The rear shield of a servo motor, 8,000 a year, joins a stator housing (50 mm socket, dowel at (14, 24)) to a resolver housing 33 mm behind it (48 mm bore, dowel at (10, 25), M3 screws at (±14, 23) and (±23, −14)). Counted from the front joint and seen from behind, it fixes a 26 x 8 mm bearing at 21 to 29 mm against 26 N radial and 40 N axial, seats a 37 x 2.6 mm resolver flange at 34.6 mm under a ring with three M2.5 screws at 20.8 mm radius, 10°, 130° and 250°, lets a 2 mm sensor lead past at 70°, and takes the heads of four M3 x 110 bolts at (±24.2, 14) and (±14, −24.2) that reach 85 mm forward. A connector box sits 27.5 mm above the axis, with (x, distance back) M3 screws at (8.5, 9.5) and (−22, 3.5), an M4 earth screw at (−9, 21) and phase leads at (−2.5, 11); winding links, 45.2 mm across, reach 12 mm in, and joints must be splash-tight at 111 °C.

This piece locates bearing and resolver on one axis, so both seats and the rear register are cut in one setting; the front register is then turned on the rear one. Die-cast A380 forms the hub, the winding room and the outside.

The bearing seat is 26.01 mm, with a 22 mm lip in front and a circlip groove at 29 mm behind, which fix the outer ring both ways. The resolver's seat is 2.4 mm deep, so its 2.6 mm flange stands 0.2 mm proud and the ring presses on it.

The bolt heads sit in pockets 8 mm deep, open to the side. They stay tight when the resolver housing comes off.

One corner is left full for the box screw at x −22, where a flute would otherwise run, and is cored from behind to avoid a thick lump. An 8 mm hole lets the phase leads up through the faced top. O-ring grooves run round both registers.

CAD program (build123d, mm):

```python
"""Rear shield. z = 0 is the front joint; z runs to the rear, y up, and x to the right as seen from behind.

Stations, such as REAR_Y, count from the motor's front flange. Places on the box's seat are (x, station), with x the other way.
"""

import math
from functools import cache
from build123d import *

FRAME = 55
REAR_Y = 105
RESOLVER_HOUSING_Y = 138
FLUTE, FLUTE_R, EDGE_R = 18, 4.5, 1  # the corner flutes give a key its way to the screws of the motor's front flange
PAD = FRAME / 2  # the top of the rear castings is faced as the seat of the box
STOCK, DRAFT, CORE_DRAFT = 0.5, 1, 1.8  # machining stock and draft of the die castings
LEAD_IN = 0.4
TIE_R, TIE_ANGLE = 28, 150  # upper left tie bolt, seen from behind
CAP_AT = (-14, 23)  # upper left cover screw, seen from behind
M3_CLEAR = 3.4
TAP_DRILL = {2.5: 2.05, 3: 2.5, 4: 3.3, 5: 4.2}
PITCH = {2.5: 0.45, 3: 0.5, 4: 0.7, 5: 0.8}
HOUSING_REGISTER, RESOLVER_REGISTER = 50, 48
ROOM_D = 46.4
REGISTER_L, REGISTER_PLAY = 4, 0.03
DOWEL_L = 8
DOWEL_OUT = 3
DOWEL_DRILL, DOWEL_REAM, DOWEL_SLIP, DOWEL_SPARE = 2.3, 2.48, 2.6, 0.8  # pressed into one piece, free in the other
HOUSING_DOWEL, RESOLVER_DOWEL = (14, 24), (10, 25)
GROOVE_W = 1.6
GROOVE_DEPTH = 0.8
GROOVE_LAND = 1.2
SEAT_PLAY = 0.01
REAR_BEARING, REAR_BEARING_Y = (10, 15.1, 26, 8), 126  # 6000
BORE_CLIP = (27.2, 1.3, 1.2)
RESOLVER_Y = 139.6
RESOLVER_SEAT = 37
CLAMP_R = 20.8
CLAMP_THREAD = 5.8
LEAD_ANGLE, SENSOR_WAY, SENSOR_WAY_R, SENSOR_WAY_Z = 70, (7, 3), CLAMP_R, 27  # where the signal leads leave, from the piece's x
REAR_L = RESOLVER_HOUSING_Y - REAR_Y
POCKET_W, POCKET_R, POCKET_DEPTH = 7.4, 3.1, 8  # pockets of the tie bolts' heads
REAR_HUB_D, REAR_HUB_Z, REAR_WEB_Z, REAR_LIP_D = 33, 18.5, 28.5, 22
CORNER_CORE, CORNER_CORE_AT, CORNER_CORE_DEPTH = (8, 6.2), (-21.2, 22.6), 26.5
CAP_THREAD, BOX_THREAD, TOP_WALL = 9, 7, 8.5
BOX_SCREWS_FRONT = [(-8.5, 114.5), (22, 108.5)]
POWER_AT = (2.5, 116)
EARTH_AT = (9, 126)
LEAD_HOLE = 8
LOW = (Align.CENTER, Align.CENTER, Align.MIN)
HIGH = (Align.CENTER, Align.CENTER, Align.MAX)


def lean(length, degrees):
    return length * math.tan(math.radians(degrees))


def polar(r, degrees):
    return r * math.cos(math.radians(degrees)), r * math.sin(math.radians(degrees))


def four(point):
    """The point and its three quarter turns; a third value is carried along."""
    x, y, *rest = point
    return [(x, y, *rest), (-y, x, *rest), (-x, -y, *rest), (y, -x, *rest)]


def two_pairs(point):
    """The point and its first quarter turn, each with its mirror image."""
    return [(side * x, y) for x, y in four(point)[:2] for side in (1, -1)]


def outline(corners, plane=Plane.XY):
    """A face through corners (x, y) or (x, y, radius)."""
    area = sum(a[0] * b[1] - b[0] * a[1] for a, b in zip(corners, [*corners[1:], corners[0]]))
    with BuildSketch(plane) as face:
        Polygon(*[c[:2] for c in (corners if area > 0 else corners[::-1])], align=None)
        for x, y, radius in (c for c in corners if len(c) > 2):
            fillet(face.vertices().sort_by_distance((x, y, 0))[0], radius)
    return face.sketch


def section(corners):
    """Half the section of a round feature, as (r, z)."""
    return outline(corners, Plane.XZ)


def level(z):
    return Plane.XY.offset(z)


def drafted(sketch, length, degrees):
    """A level sketch, drawn along +z (or -z, if the length is negative) so that it narrows by the draft."""
    way, prisms = (0, 0, math.copysign(1, length)), []
    for face in sketch.faces():
        with BuildPart() as prism:
            extrude(face, abs(length), dir=way)
            draft(prism.faces().filter_by(Axis.Z, reverse=True), Plane(origin=face.center(), z_dir=way), degrees)
        prisms.append(prism.part)
    return prisms


def quarters(corners):
    return [four(c)[k] for k in range(4) for c in corners]


def fluted(flute, radius):
    """The frame's square, with a flute in each corner."""
    return quarters([(FRAME / 2, flute, EDGE_R), (flute, flute, radius), (flute, FRAME / 2, EDGE_R)])


def tapped(d, depth):
    """Section of a blind tapped hole that runs down from z = 0: thread, run-out and drill point."""
    core, floor = TAP_DRILL[d] / 2, depth + 2 * PITCH[d]
    return section([(0, 0), (d / 2, 0), (d / 2, -depth), (core, -depth), (core, -floor), (0, -floor - lean(core, 20))])


@cache
def tapped_hole(d, depth):
    with BuildPart() as hole:
        revolve(tapped(d, depth), Axis.Z)
    return hole.part


DOWEL_SEAT_DEPTH, DOWEL_SOCKET_DEPTH = DOWEL_L - DOWEL_OUT + DOWEL_SPARE, DOWEL_OUT + DOWEL_SPARE
DOWEL_DRILL_DEPTH = DOWEL_SEAT_DEPTH + DOWEL_SPARE + lean(DOWEL_DRILL / 2, 20)


@cache
def dowel_seat():
    """The reamed hole that a dowel is pressed into; it runs down from z = 0."""
    r, core = DOWEL_REAM / 2, DOWEL_DRILL / 2
    with BuildPart() as hole:
        revolve(section([(0, 0), (r + 0.2, 0), (r, -0.2), (r, -DOWEL_SEAT_DEPTH), (core, -DOWEL_SEAT_DEPTH), (core, -DOWEL_SEAT_DEPTH - DOWEL_SPARE), (0, -DOWEL_DRILL_DEPTH)]), Axis.Z)
    return hole.part


@cache
def dowel_socket():
    """The drilled hole that a dowel enters; it runs down from z = 0."""
    r = DOWEL_SLIP / 2
    with BuildPart() as hole:
        revolve(section([(0, 0), (r + 0.3, 0), (r, -0.3), (r, -DOWEL_SOCKET_DEPTH), (0, -DOWEL_SOCKET_DEPTH - lean(r, 20))]), Axis.Z)
    return hole.part


def from_front(place):
    """For a hole that runs rearward from a piece's front face."""
    return Location((*place, 0), (180, 0, 0))


def register(d, root, way):
    """Profile of a register from its tip to its root; way is the direction in which it stands."""
    r, tip = (d - REGISTER_PLAY) / 2, root + way * REGISTER_L
    return [(r - LEAD_IN, tip), (r, tip - way * LEAD_IN), (r, root)]


def ring_groove(d, root, way):
    near, far = root + way * GROOVE_LAND, root + way * (GROOVE_LAND + GROOVE_W)
    return [(d / 2 - GROOVE_DEPTH, near), (d / 2, near), (d / 2, far), (d / 2 - GROOVE_DEPTH, far)]


def outside_of(path, beyond):
    """What a turning tool takes off: all outside the path, up to the level beyond."""
    return section([(0, beyond), (0, path[0][1]), *path, (FRAME, path[-1][1]), (FRAME, beyond)])


def inside_of(path):
    """What a boring bar takes off, or a core forms."""
    return section([(0, path[0][1]), *path, (0, path[-1][1])])


def on_pad(place, front):
    """A place (x, station) on the box's seat, in the casting whose front face stands at front."""
    return Location((-place[0], PAD, place[1] - front), (-90, 0, 0))


HALF = FRAME / 2
BODY = fluted(FLUTE, FLUTE_R)
CAST_PAD = PAD + 0.9
RESOLVER_BODY = [*BODY[:2], (FLUTE, CAST_PAD, EDGE_R), (-FLUTE, CAST_PAD, EDGE_R), *BODY[4:]]
REAR_BODY = [*RESOLVER_BODY[:3], (-HALF, CAST_PAD, 2), *BODY[6:]]  # the upper left corner, seen from behind, is full
TIE_AT = polar(TIE_R, TIE_ANGLE)
TIES, CAPS = two_pairs(TIE_AT), two_pairs(CAP_AT)
CLAMP_SCREWS = [polar(CLAMP_R, LEAD_ANGLE + a) for a in (60, 180, 300)]


def cast_boss(d, root, way, length):
    """A round boss as cast, with stock on its side and end."""
    r, face = d / 2 + STOCK, root + way * STOCK
    return inside_of([(r + 1, root - way), (r + 1, face), (r + 0.1, face, 0.8), (r - 0.15, face + way * length)])


REAR_TIP, REAR_SEAT_R, REAR_SEAT_Z = REAR_L + REGISTER_L, (REAR_BEARING[2] + SEAT_PLAY) / 2, REAR_BEARING_Y - REAR_Y
REAR_REGISTERS = [(HOUSING_REGISTER, 0, -1), (RESOLVER_REGISTER, REAR_L, 1)]
CLIP_Z, RESOLVER_Z = REAR_SEAT_Z + REAR_BEARING[3], RESOLVER_Y - REAR_Y
REAR_SEAT_PATH = [
    (RESOLVER_SEAT / 2 + 0.3, REAR_TIP), (RESOLVER_SEAT / 2, REAR_TIP - 0.3), (RESOLVER_SEAT / 2, RESOLVER_Z), (REAR_SEAT_R + LEAD_IN, RESOLVER_Z),
    (REAR_SEAT_R, RESOLVER_Z - LEAD_IN), (REAR_SEAT_R, REAR_SEAT_Z), (REAR_LIP_D / 2, REAR_SEAT_Z), (REAR_LIP_D / 2, REAR_HUB_Z - STOCK)]
CLIP_GROOVE = [(REAR_SEAT_R - 1, CLIP_Z), (BORE_CLIP[0] / 2, CLIP_Z), (BORE_CLIP[0] / 2, CLIP_Z + BORE_CLIP[1]), (REAR_SEAT_R - 1, CLIP_Z + BORE_CLIP[1])]
REAR_ROOM_CORE = [
    (ROOM_D / 2, -REGISTER_L - STOCK), (ROOM_D / 2 - lean(REAR_WEB_Z + REGISTER_L, CORE_DRAFT), REAR_WEB_Z, 1),
    (REAR_HUB_D / 2 + 0.6, REAR_WEB_Z, 1), (REAR_HUB_D / 2, REAR_HUB_Z, 0.8)]
REAR_SEAT_CORE = [
    (REAR_LIP_D / 2 - 0.7, REAR_HUB_Z), (REAR_LIP_D / 2 - 0.4, REAR_SEAT_Z + STOCK), (REAR_SEAT_R - 0.9, REAR_SEAT_Z + STOCK, 0.8), (REAR_SEAT_R - 0.25, RESOLVER_Z + STOCK),
    (RESOLVER_SEAT / 2 - 0.7, RESOLVER_Z + STOCK, 0.8), (RESOLVER_SEAT / 2 - 0.4, REAR_TIP + STOCK)]
POCKET_Z = REAR_L - POCKET_DEPTH
POCKET_END, POCKET_LOW = TIE_AT[0] + POCKET_R, TIE_AT[1] - POCKET_R
POCKET = [(-HALF - 4, POCKET_LOW), (POCKET_END, POCKET_LOW, POCKET_R), (POCKET_END, POCKET_LOW + POCKET_W, POCKET_R), (-HALF - 4, POCKET_LOW + POCKET_W)]
POCKETS = [(POCKET, (0, 90)), ([(-x, *rest) for x, *rest in POCKET[::-1]], (0, -90))]  # left and right hand, seen from behind, each in a side and in the underside


def above_pad():
    return outline([(-FRAME, PAD), (FRAME, PAD), (FRAME, FRAME), (-FRAME, FRAME)], level(-REGISTER_L))


@cache
def rear_shield_casting():
    with BuildPart() as casting:
        add(drafted(outline(REAR_BODY, level(-STOCK)), REAR_L + 2 * STOCK, DRAFT))
        for d, root, way in REAR_REGISTERS:
            revolve(cast_boss(d, root, way, REGISTER_L), Axis.Z)
        revolve(inside_of(REAR_ROOM_CORE), Axis.Z, mode=Mode.SUBTRACT)  # room for the winding's links and leads
        revolve(inside_of(REAR_SEAT_CORE), Axis.Z, mode=Mode.SUBTRACT)
        with BuildSketch(level(REAR_L + STOCK), mode=Mode.PRIVATE) as corner:  # the full corner is cored from behind
            with Locations(CORNER_CORE_AT):
                RectangleRounded(*CORNER_CORE, 2.5)
        add(drafted(corner.sketch, -CORNER_CORE_DEPTH, CORE_DRAFT + 0.1), mode=Mode.SUBTRACT)
    return casting.part


with BuildPart() as shield:
    add(rear_shield_casting())
    for d, root, way in REAR_REGISTERS:
        revolve(outside_of(register(d, root, way), root + way * (REGISTER_L + 1)), Axis.Z, mode=Mode.SUBTRACT)
        revolve(section(ring_groove(d, root, way)), Axis.Z, mode=Mode.SUBTRACT)
    revolve(inside_of(REAR_SEAT_PATH), Axis.Z, mode=Mode.SUBTRACT)  # resolver seat and bearing seat 26 H7
    revolve(section(CLIP_GROOVE), Axis.Z, mode=Mode.SUBTRACT)
    extrude(above_pad(), FRAME, mode=Mode.SUBTRACT)
    for corners, turns in POCKETS:
        for turn in turns:
            extrude(outline(corners, level(POCKET_Z).rotated((0, 0, turn))), POCKET_DEPTH, mode=Mode.SUBTRACT)
    with Locations(*TIES):
        Cylinder(M3_CLEAR / 2, REAR_L, align=LOW, mode=Mode.SUBTRACT)
    with Locations(*[(x, y, REAR_L) for x, y in CAPS]):
        add(tapped_hole(3, CAP_THREAD), mode=Mode.SUBTRACT)
    with Locations(*[(x, y, REAR_TIP) for x, y in CLAMP_SCREWS]):
        add(tapped_hole(2.5, CLAMP_THREAD), mode=Mode.SUBTRACT)
    with BuildSketch(level(SENSOR_WAY_Z)):  # window for the sensor's lead
        with PolarLocations(SENSOR_WAY_R, 1, LEAD_ANGLE):
            SlotOverall(*SENSOR_WAY, rotation=90)
    extrude(amount=REAR_L, mode=Mode.SUBTRACT)
    with Locations(from_front(HOUSING_DOWEL)):
        add(dowel_socket(), mode=Mode.SUBTRACT)
    with Locations((*RESOLVER_DOWEL, REAR_L)):
        add(dowel_seat(), mode=Mode.SUBTRACT)
    with Locations(on_pad(BOX_SCREWS_FRONT[1], REAR_Y)):
        add(tapped_hole(3, BOX_THREAD), mode=Mode.SUBTRACT)
    for place, d in ((BOX_SCREWS_FRONT[0], 3), (EARTH_AT, 4), (POWER_AT, LEAD_HOLE)):  # M3, M4 and the way of the phase leads go through
        with Locations(on_pad(place, REAR_Y)):
            Cylinder(d / 2, TOP_WALL, align=HIGH, mode=Mode.SUBTRACT)

result = shield.part
```
